The nose of a rocket-shaped camera quadcopter is also the lid of its battery bay. Datum: centre of its rim, z toward the tip.

The body's rim, 58.4 mm across, lies 0.6 below. Two pins run along y at z −8. The hinge pin, at x 25.9, is 2 mm with grooves raised to 2.15, and has to sit tight in the nose, between body cheeks 10.3 apart. The latch wire, 1.5 mm, at x −25.9, crosses a body notch 7.2 wide, flared to 9.8 at the body's rim, and is gripped by a rubber ring, 3 outside and 3.2 long, in the nose.

Inside, a camera bracket bolts up against z 25 with M2 screws at y ±19.5. The 13 mm lens turns about x 3.5, z 41.7, reaches 19.2, and leans 7 to 72 degrees toward −x. The battery carrier's handle, an arch from x −20.4 to 20.4 at y 11.5, ends at z −0.6; hold it down over its posts, x ±17 to ±20.4. A 4 mm loom and a 1.1 mm antenna lead need anchoring; the antenna's plug passes a 3 mm hole.

Open, it takes 20 N at the tip. 300 yearly, outdoors.

Tie points, bosses, stops and a slanted window all face different ways, and few of them would draw from a mould. I sinter the nose in nylon, with a 1.5 mm wall. The outside is a smooth ogive, 57.3 mm long, cut by a window that widens upward so the lens can lean through its whole range.

The hinge lug is solid, 10 x 5.7 mm, and runs on up the wall as a pad, because 20 N at the tip comes back through it multiplied. Its hole is sintered at 1.9 and drilled to 2.0 mm: powder holes vary by 0.15, and the pin's 2.15 crests must bite every time.

The latch tab, 6.6 mm wide, has a pocket for the rubber ring and a 2 mm hole, countersunk to lead the wire in. Two ledges at the rim stand 0.6 mm over the handle, so a shut nose keeps the carrier home. Two bosses take brass M2 inserts. Grooved bridges take cable ties for loom and antenna lead, which leaves by its own 3 mm hole.

CAD program (CadQuery, mm):

```python
"""Nose."""

import math
import cadquery as cq

NOSE_L = 57.3
BODY_R = 31
SEAM_R = 29.2
PIN_X, PIN_DROP = 25.9, 8  # hinge pin at +x, latch pin at -x, both this far under the nose's rim
PIN_SINK = 0.5
HINGE_W, HINGE_R = 10, 2.85
HINGE_BOX_W = 17
HINGE_PILOT = 1.9
TAB_W, TAB_FLARE, LATCH_DEPTH = 6.6, 1.8, 10.6
CHEEK_X = 23.6  # the inner face of the latch's tab, on the -x side
LATCH_WIRE = 1.5
LATCH_PLAY = 0.5
GRIP_D = 3
GRIP_L = 3.2
AERIAL_ANGLE, AERIAL_Z, AERIAL_DROOP, AERIAL_HOLE, COAX_D = 54, 3.5, 0.3, 3, 1.1  # where the video antenna's lead leaves the nose
NOSE_PROFILE = [(SEAM_R, 0), (28.6, 11.5), (26.4, 23), (22.4, 35), (16.6, 46.5), (9.3, NOSE_L)]
NOSE_WALL = 1.5
RIDGE_RISE = (0.3, 0.3, 0.2, -0.1)  # a low ridge runs up from the latch's tab: its height at the profile's first rows
WINDOW = [(41, -7, 10, 8.1), (58, -11, 18.6, 10.8)]  # the camera's window flares upward: (height, centre x, half length, half width)
SLED_RIGHT = 20.4
HANDLE_Y, HANDLE_W, HANDLE_T = 11.5, 6, 3.4  # the handle of the sled, the battery carrier, ends level with the body's rim, under two stops in the nose
LOOM_D = 4
CRADLE_Z = 23
CRADLE_T = 2
CRADLE_SCREW_Y = 19.5
INSERT_L = 4
CABLE_TIE_BUNDLE = 6.4  # across bridge and cable
BRIDGE_SPAN, BRIDGE_LEG = 3.2, 1.6


def polar(radius, angle, z=0.0):
    return (radius * math.cos(math.radians(angle)), radius * math.sin(math.radians(angle)), z)


def inset(profile, wall):
    """The profile of a cone's inner face, one wall thickness in."""
    points = []
    for k, (r, z) in enumerate(profile):
        (r0, z0), (r1, z1) = profile[max(k - 1, 0)], profile[min(k + 1, len(profile) - 1)]
        points.append((r - wall * math.hypot(1, (r1 - r0) / (z1 - z0)), z))
    return points


def cone(profile):
    """A solid of revolution whose side is a smooth curve through (radius, height)."""
    return (
        cq.Workplane("XZ")
        .moveTo(*profile[0])
        .spline(profile[1:], includeCurrent=True)
        .lineTo(0, profile[-1][1])
        .lineTo(0, profile[0][1])
        .close()
        .revolve(360, (0, 0, 0), (0, 1, 0))
    )


def tie_place(bridge, radius, angle, z, turn):
    """Puts a bridge where a cable is tied to the nose's wall: x points at the wall, y runs along the cable."""
    return (
        bridge.rotate((0, 0, 0), (1, 0, 0), turn)
        .translate((radius, 0, z))
        .rotate((0, 0, 0), (0, 0, 1), angle)
    )


def tie_bridge(cable_d):
    """A grooved bar on two legs; the tie goes round the bar and the cable in its groove."""
    r = CABLE_TIE_BUNDLE / 2
    half = BRIDGE_SPAN / 2 + BRIDGE_LEG
    leg_y = (BRIDGE_SPAN + BRIDGE_LEG) / 2
    groove = (
        cq.Workplane("XZ")
        .center(cable_d / 2 - 2 * r, 0)
        .slot2D(2 * r + cable_d, cable_d)
        .extrude(half, both=True)
    )
    legs = (
        cq.Workplane("XY")
        .pushPoints([(1, -leg_y), (1, leg_y)])
        .box(8, BRIDGE_LEG, 5, centered=(False, True, True))
    )
    return cq.Workplane("XZ").circle(r).extrude(half, both=True).cut(groove).union(legs)


def pin_hole(x, z, d, sinks):
    """A hole along y, countersunk at each face (y) that its pin, coming from -y, has to enter."""
    hole = cq.Workplane("XZ", origin=(x, 0, z)).circle(d / 2).extrude(BODY_R, both=True)
    for y in sinks:
        hole = hole.union(
            cq.Workplane(
                obj=cq.Solid.makeCone(
                    d / 2 + PIN_SINK, d / 2, PIN_SINK, cq.Vector(x, y, z), cq.Vector(0, 1, 0)
                )
            )
        )
    return hole


def nose_lugs():
    """The hinge's lug and the latch's tab, under the rim."""
    # the latch's tab flares at its root
    half = TAB_W / 2
    side = [(half + TAB_FLARE, 0), (half + 0.1, -TAB_FLARE), (half, -LATCH_DEPTH)]
    tab = (
        cq.Workplane("YZ", origin=(-CHEEK_X, 0, 0))
        .polyline(side + [(-y, z) for y, z in reversed(side)])
        .close()
        .extrude(-10)
        .intersect(cq.Workplane("XY").circle(SEAM_R).extrude(-LATCH_DEPTH))
    )
    pocket = (  # the grip's pocket
        cq.Workplane("XY", origin=(-PIN_X - GRIP_D / 2, 0, GRIP_D / 2 - PIN_DROP - 6))
        .box(6, GRIP_L, 6, centered=(False, True, False))
    )
    hinge = (
        cq.Workplane("XZ")
        .moveTo(PIN_X - HINGE_R, 0)
        .lineTo(PIN_X - HINGE_R, -PIN_DROP)
        .threePointArc((PIN_X, -PIN_DROP - HINGE_R), (PIN_X + HINGE_R, -PIN_DROP))
        .lineTo(PIN_X + HINGE_R, 0)
        .close()
        .extrude(HINGE_W / 2, both=True)
    )
    return (
        tab.cut(pocket)
        .union(hinge)
        .cut(pin_hole(PIN_X, -PIN_DROP, HINGE_PILOT, [-HINGE_W / 2]))
        .cut(pin_hole(-PIN_X, -PIN_DROP, LATCH_WIRE + LATCH_PLAY, [-TAB_W / 2, GRIP_L / 2]))
    )


def nose_skin():
    ridge = cq.Solid.makeLoft(
        [
            cq.Wire.makePolygon(
                [
                    cq.Vector(-r - rise, 0, z),
                    cq.Vector(1 - r - rise, -4, z),
                    cq.Vector(1 - r - rise, 4, z),
                ],
                close=True,
            )
            for (r, z), rise in zip(NOSE_PROFILE, RIDGE_RISE)
        ]
    )
    window = cq.Solid.makeLoft(
        [
            cq.Wire.makeEllipse(
                half_length,
                half_width,
                cq.Vector(x, 0, height),
                cq.Vector(0, 0, 1),
                cq.Vector(1, 0, 0),
            )
            for height, x, half_length, half_width in WINDOW
        ],
        True,
    )
    return cone(NOSE_PROFILE).union(cq.Workplane(obj=ridge)).cut(cq.Workplane(obj=window))


def nose_room():
    room = cone(inset(NOSE_PROFILE, NOSE_WALL))
    # lug and tab run on up the wall as pads
    room = room.cut(
        cq.Workplane("XY", origin=(PIN_X - HINGE_R, 0, 0))
        .box(10, HINGE_BOX_W, NOSE_L, centered=(False, True, False))
    )
    room = room.cut(
        cq.Workplane("XZ")
        .polyline([(-CHEEK_X, 0), (-SEAM_R, 24), (-SEAM_R, 0)])
        .close()
        .extrude(TAB_W / 2 + TAB_FLARE, both=True)
    )
    for side in (1, -1):  # the stops over the sled's handle
        outline = [
            (SLED_RIGHT - HANDLE_T, 0),
            (SEAM_R, 0),
            (SEAM_R, 8),
            (SLED_RIGHT + 2, 8),
            (SLED_RIGHT + 2, 2.2),
            (SLED_RIGHT - HANDLE_T, 2.2),
        ]
        room = room.cut(
            cq.Workplane("XZ", origin=(0, HANDLE_Y, 0))
            .polyline([(side * x, z) for x, z in outline])
            .close()
            .extrude(HANDLE_W / 2, both=True)
        )
    room = room.cut(tie_place(tie_bridge(LOOM_D), 22.6, -110, 7, 0))
    room = room.cut(tie_place(tie_bridge(COAX_D), 21.8, AERIAL_ANGLE, 12, 270))
    cradle_top = (0, 0, CRADLE_Z + CRADLE_T)
    room = room.cut(  # bosses for the cradle
        cq.Workplane("XY", origin=cradle_top)
        .pushPoints([(0, CRADLE_SCREW_Y + 3), (0, -CRADLE_SCREW_Y - 3)])
        .slot2D(12, 6, 90)
        .extrude(20)
    )
    for radius, depth in ((1.5, INSERT_L), (1.2, INSERT_L + 2)):  # the M2 inserts' holes
        room = room.union(
            cq.Workplane("XY", origin=cradle_top)
            .pushPoints([(0, CRADLE_SCREW_Y), (0, -CRADLE_SCREW_Y)])
            .circle(radius)
            .extrude(depth)
        )
    return room


aerial_hole = (  # passes the antenna's U.FL plug
    cq.Workplane(
        cq.Plane(
            origin=polar(SEAM_R, AERIAL_ANGLE, AERIAL_Z),
            normal=polar(1, AERIAL_ANGLE, -AERIAL_DROOP),
        )
    )
    .circle(AERIAL_HOLE / 2)
    .extrude(3, both=True)
)

result = nose_skin().cut(nose_room()).union(nose_lugs()).cut(aerial_hole)
```
